- Carries the heaviest parts on a take-out robot: 1.92 kg at 60 kPa below ambient.
- Draws that load up 7 mm by itself.
- Room below the adapter's shoulder, which is the datum: 27 mm high, 45 mm in diameter.
- The adapter continues below the datum, on the cup's axis, with a stem 11.5 mm in diameter down to 5.5 mm, then a square-backed head 14.5 mm in diameter down to 8.5 mm. Its air bore is 2.5 mm.
- Also picks thin lids, which must not close that bore.
- Seals on smooth faces that slope up to 10 degrees.
- Lets go of a stuck part before it leaves the adapter; operators fit it by hand.
- Works at up to 60 °C with release oil about.
- Yearly need: 50,000.

At this width the walls span further under the same vacuum, so the upper cone is 2 mm thick and the lower one 1.5 mm. There is pull enough to fold them: the 25 mm waist bore gives 491 mm² x 0.06 MPa = 29.5 N, against a load of 18.8 N. The upper cone runs straight into the 21 mm neck, since it has enough free length outside it.

Three pads on the chamber's ceiling end the stroke 11 mm above the free lip and keep lids off the throat. They are 2.5 mm high, because the waist ring is 2.25 mm and would be crushed under lower ones. They stand on a 14.5 mm circle, the diameter of the adapter's head, so neck and head back them.

The neck's 10.5 mm collar closes behind that head. The cup is one compression moulding in nitrile, which stands the oil. With full load it should be lifted gently: I expect the lip to let go at about 2.5 times the rating.

The model, in OpenSCAD:

```openscad
// Cup 40.

$fn = 96;
eps = 0.01;

LIP_EDGE = 0.5;  // thickness of the lip at its rim
LIP_WALL = 0.85;  // just inside the flat ring that meets the work first; a thinner lip would not fill
NECK_EDGE_R = 0.5;
BORE_R = 0.5;  // every edge of the bore; at the mouth it leads the adapter in
CEILING_R = 0.8;
COLLAR_SLOPE = 15;  // back of the socket's collar: it catches the adapter's head, yet rides over the mould's pin
POCKET_R = 1;  // where that slope meets the pocket's wall
PAD_COUNT = 3;
PAD_WIDTH = 2.4;
PAD_START = 150;
PAD_ARC = 55;
PAD_HEIGHT = 2.5;  // they end the stroke, and are taller than the ring of the waist so that it isn't crushed
PAD_R = 0.6;
ARC_STEP = 15;  // largest turn between points of a blend in the section

// The neck's bore: a collar that stretches over the adapter's stem, and behind it a pocket for the head.
mouth_d = 10.5;
collar_length = 5.5;
pocket_d = 14.5;
depth = 8.5;  // from the neck face to the pocket's floor

// The cup's axis is z, every z is a height above the lip, and angles rise from the lip's plane.
height = 24;
neck_d = 21;
groove_r = 1;  // root of the upper cone
upper_angle = 34;
fold_d = 40.5;
fold_z = 7.3;
fold_r = 0.8;
lower_angle = 22;
waist_r = 0.6;
waist_bore = 25;
lip_d = 40.5;
lip_angle = 23;  // back of the lip
seal_angle = 18;  // sealing face: flatter, so that the lip thins toward its rim
throat_d = 5;  // from the socket into the chamber
upper_wall = 2;
lower_wall = 1.5;
chamber_r = 0.6;  // inside the fold, where the wall is the bellows' hinge
ceiling_z = 13.5;
fold_band = 1.6;  // flat on the fold's crest
pad_circle_d = 14.5;  // under the pocket's rim, where neck and adapter back the pads

// A face of the wall's section: a line through (r, z) at an angle, moved to its left by offset.
function cone(r, z, angle, offset = 0) =
    [[r, z] + offset * [-sin(angle), cos(angle)], [cos(angle), sin(angle)]];
function upright(d) = cone(d / 2, 0, 90);
function flat(z) = cone(0, z, 0);

// Where two faces meet: x is the radius, y the height.
function corner(first, second) =
    first[0] + first[1] * (cross(second[0] - first[0], second[1]) / cross(first[1], second[1]));

function lower_cone(depth = 0) =
    cone(fold_d / 2 - fold_r, fold_z - fold_band / 2, lower_angle, depth - fold_r);
function upper_cone(depth = 0) =
    cone(fold_d / 2 - fold_r, fold_z + fold_band / 2, -upper_angle, fold_r - depth);

// Points of the arc that rounds corner p, on the way from a to b.
function blend(a, p, b, r) =
    r == 0 ? [p] :
    let (
        u = (a - p) / norm(a - p),
        v = (b - p) / norm(b - p),
        half = acos(u * v) / 2,
        centre = p + (u + v) / norm(u + v) * r / sin(half),
        start = p + u * r / tan(half) - centre,
        from = atan2(start[1], start[0]),
        turn = (cross(v, u) > 0 ? 1 : -1) * (180 - 2 * half),
        steps = ceil(abs(turn) / ARC_STEP)
    )
    [for (i = [0 : steps]) centre + r * [cos(from + turn * i / steps), sin(from + turn * i / steps)]];

// Faces from the lip's rim up to the neck, each with the radius that blends it into the next.
outside = [
    [upright(lip_d), 0],
    [cone(lip_d / 2, LIP_EDGE, -lip_angle), waist_r],
    [lower_cone(), fold_r],
    [upright(fold_d), fold_r],
    [upper_cone(), groove_r],
    [upright(neck_d), NECK_EDGE_R],
];

// Faces from the neck face down the stepped bore, round the chamber and out along the sealing face.
land = (LIP_WALL - LIP_EDGE * cos(lip_angle)) / sin(lip_angle);
inside = [
    [flat(height), BORE_R],
    [upright(mouth_d), BORE_R],
    [cone(mouth_d / 2, height - collar_length, -COLLAR_SLOPE), POCKET_R],
    [upright(pocket_d), BORE_R],
    [flat(height - depth), BORE_R],
    [upright(throat_d), BORE_R],
    [flat(ceiling_z), CEILING_R],
    [upper_cone(upper_wall), chamber_r],
    [lower_cone(lower_wall), BORE_R],
    [upright(waist_bore), BORE_R],
    [cone(lip_d / 2 - land, 0, -seal_angle), 0],
    [flat(0), 0],
];

faces = concat(outside, inside);
count = len(faces);
corners = [for (i = [0 : count - 1]) corner(faces[i][0], faces[(i + 1) % count][0])];

module wall() {
    rotate_extrude()
        polygon([
            for (i = [0 : count - 1])
                each blend(corners[(i + count - 1) % count], corners[i], corners[(i + 1) % count], faces[i][1])
        ]);
}

module pad_section() {
    hull() {
        for (side = [-1, 1])
            translate([side * (PAD_WIDTH / 2 - PAD_R), ceiling_z - PAD_HEIGHT + PAD_R])
                circle(PAD_R, $fn = 24);
        translate([-PAD_WIDTH / 2, ceiling_z - 1])
            square([PAD_WIDTH, 1 + eps]);
    }
}

module pad_end() {
    rotate_extrude($fn = 48)
        intersection() {
            pad_section();
            square([PAD_WIDTH, height]);
        }
}

module pad() {
    rotate(PAD_START)
        rotate_extrude(angle = PAD_ARC)
            translate([pad_circle_d / 2, 0])
                pad_section();
    for (angle = [PAD_START, PAD_START + PAD_ARC])
        rotate(angle)
            translate([pad_circle_d / 2, 0, 0])
                pad_end();
}

union() {
    wall();
    for (i = [0 : PAD_COUNT - 1])
        rotate(i * 360 / PAD_COUNT)
            pad();
}
```
